Cross wall between cone and barrel of a snake robot's body; it carries a gearmotor and two gear bearings.

- Stations run from the hinge along the body axis; X points to the motor.
- Cone: 50 mm bore, 64.5–73. Barrel: 56 mm bore from 73. Four M2 screws each, at 67.5 and 76.5, on the diagonals.
- Motor: 22 mm, axis at X 15, face at 74, pilot 16 × 0.8 mm, M2 threads at Y ±9.5.
- Bearings from 69.5: 6 × 12 × 3 mm at X 15, and 10 × 15 × 3 mm on the axis.
- Another 22 mm motor, at X −15, ends at 75.
- Card carrier: sits on the rear at 74, 29 mm wide, reaching Y 26.4; M2 screws at (±9, 13).
- Dowels: 3 mm at (−16.5, 0), 2 mm at (0, 27.5).
- Hall switch: 3 mm barrel, 9.6 mm out at 120°.
- Radial load at stall: 320 N at X 15, 540 N on the axis.
- Dry; wires must pass; 15 a year.

Everything here hangs on two spigots and one web. The part is turned from 6061-T6, with the central bearing seat cut in the same work as the spigots, then milled and jig-drilled. The spigots are 49.96 and 55.92 mm.

The web is 4.5 mm thick. Each bearing sits 3 mm deep against a shoulder. Behind the motor-side bearing, the 1 mm pilot recess leaves a 0.5 mm shoulder, which only locates the ring; the 320 N is radial and goes into the seat's wall. Between the two seats 1.5 mm of metal remains.

The rear rim's 50 mm bore would foul both motors, which reach 26 mm from the axis. Crossing slots 32 mm wide clear them and the card carrier. Slots of 28 mm cross the front rim. What remains is four lugs on the diagonals, where the shell screws need thread.

The motor screws are countersunk from the gear side. Four round windows save mass. The wires pass on the axis, through the hole in the central bearing's shoulder.

The model, in CadQuery:

```python
"""Pitch bulkhead."""

import math
import cadquery as cq

BODY_D = 60
BARREL_BORE = 56
MOUTH = 73
REGISTER_D, REGISTER = 50, 64.5
ROWS = [45, 135, 225, 315]  # rows of shell screws, from the motor's side
CONE_SCREW = 67.5
BARREL_SCREW = 76.5
M2, M2_CLEAR, M2_SINK = 2, 2.2, 4.5  # ISO 10642 M2
GUIDE_AT = (-16.5, 0)
GUIDE_D = 3
KEY_AT = (0, 27.5)
BREAK = 0.3  # lead-in chamfers
SLIP = 0.04
CLOSE = 0.02  # play of the hole that slides on the 3 mm dowel
BEARING_FIT = 0.01
SPUR_M = 0.5
MOTOR_PINION_Z, GEAR_Z = 15, 45  # 3 : 1 from the motor's pinion to the gear on the axis
MOTOR_X = SPUR_M * (MOTOR_PINION_Z + GEAR_Z) / 2
SMALL_W, RING_ROOM = 3, 1.6  # width of both bearings; a shoulder's hole is so much smaller than the outer ring
PINION_BEARING = (6, 12)
SHAFT_BEARING = (10, 15)
WEB, MOTOR_FACE, BULKHEAD_END = 69.5, 74, 79.5
FRONT_RIM_BORE = 44
REAR_RIM_BORE = 50
FRONT_SLOT = 28
REAR_SLOT = 32
WINDOWS = [(x, side * y, d) for x, y, d in ((0, 16.5, 14), (-16, 8, 11)) for side in (1, -1)]
PILOT_D = 16
PILOT_RECESS = 1
MOTOR_SCREWS = [(MOTOR_X, 9.5), (MOTOR_X, -9.5)]
HALL_R = 9.6
HALL_ANGLE = 120
HALL_D = 3
FOOT_SCREWS = [(-9, 13), (9, 13)]  # a driver reaches them from behind, between card and motor


def polar(r, degrees):
    return r * math.cos(math.radians(degrees)), r * math.sin(math.radians(degrees))


def turned(points):
    """A turned piece, from its section's (radius, z)."""
    return cq.Workplane("XZ").polyline(points).close().revolve(360, (0, 0, 0), (0, 1, 0))


def bearing_seat(d, z, depth):
    """The seat for a small bearing of diameter d, with its lead-in, and the hole through its shoulder."""
    r, hole = (d - BEARING_FIT) / 2, (d - RING_ROOM) / 2
    return turned([
        (0, z), (r + BREAK, z), (r, z + BREAK), (r, z + SMALL_W),
        (hole, z + SMALL_W), (hole, z + depth), (0, z + depth)])


FRONT_RIM, CONE_SPIGOT_R, BARREL_SPIGOT_R = REGISTER + 0.2, (REGISTER_D - SLIP) / 2, BARREL_BORE / 2 - SLIP
BULKHEAD_OUTSIDE = [
    (CONE_SPIGOT_R - BREAK, FRONT_RIM), (CONE_SPIGOT_R, FRONT_RIM + BREAK), (CONE_SPIGOT_R, MOUTH),
    (BARREL_SPIGOT_R, MOUTH), (BARREL_SPIGOT_R, BULKHEAD_END - BREAK), (BARREL_SPIGOT_R - BREAK, BULKHEAD_END)]
BULKHEAD_REAR = [(REAR_RIM_BORE / 2, BULKHEAD_END), (REAR_RIM_BORE / 2, MOTOR_FACE)]
BULKHEAD_FRONT = [(FRONT_RIM_BORE / 2, WEB), (FRONT_RIM_BORE / 2, FRONT_RIM)]
WEB_T, KEY_ROOM_D = MOTOR_FACE - WEB, 2.5

# Joins cone and barrel, and carries gearmotor, pinion bearing, Hall switch and the card cradle
plate = turned(BULKHEAD_OUTSIDE + BULKHEAD_REAR + [(0, MOTOR_FACE), (0, WEB)] + BULKHEAD_FRONT)

for width, start, end in ((FRONT_SLOT, FRONT_RIM, WEB), (REAR_SLOT, MOTOR_FACE, BULKHEAD_END)):
    for size in ((width, BODY_D), (BODY_D, width)):
        plate = plate.cut(cq.Workplane("XY", origin=(0, 0, start)).rect(*size).extrude(end - start))

holes = WINDOWS + [(*polar(HALL_R, HALL_ANGLE), HALL_D), (*KEY_AT, KEY_ROOM_D)] + [(x, y, M2) for x, y in FOOT_SCREWS]
for x, y, d in holes:
    plate = plate.cut(cq.Workplane("XY", origin=(x, y, WEB)).circle(d / 2).extrude(WEB_T))

plate = plate.cut(bearing_seat(PINION_BEARING[1], WEB, WEB_T).translate((MOTOR_X, 0, 0)))
plate = plate.cut(
    cq.Workplane("XY", origin=(MOTOR_X, 0, MOTOR_FACE)).circle(PILOT_D / 2).extrude(-PILOT_RECESS))

web_front = cq.Workplane(cq.Plane(origin=(0, 0, WEB), xDir=(1, 0, 0), normal=(0, 0, -1)))
plate = (
    plate.copyWorkplane(web_front)
    .pushPoints(MOTOR_SCREWS)
    .cskHole(M2_CLEAR, M2_SINK, 90, depth=WEB_T)
)
plate = (
    plate.copyWorkplane(web_front)
    .pushPoints([GUIDE_AT])
    .cskHole(GUIDE_D + CLOSE, GUIDE_D + CLOSE + 2 * BREAK, 90, depth=WEB_T)
)

for station, r in ((CONE_SCREW, REGISTER_D / 2), (BARREL_SCREW, BARREL_BORE / 2)):
    screw = cq.Workplane("YZ", origin=(r, 0, station)).circle(M2 / 2).extrude(-4)
    for a in ROWS:
        plate = plate.cut(screw.rotate((0, 0, 0), (0, 0, 1), a))

plate = plate.cut(bearing_seat(SHAFT_BEARING[1], WEB, WEB_T))  # takes the shaft gear's bearing

result = plate
```
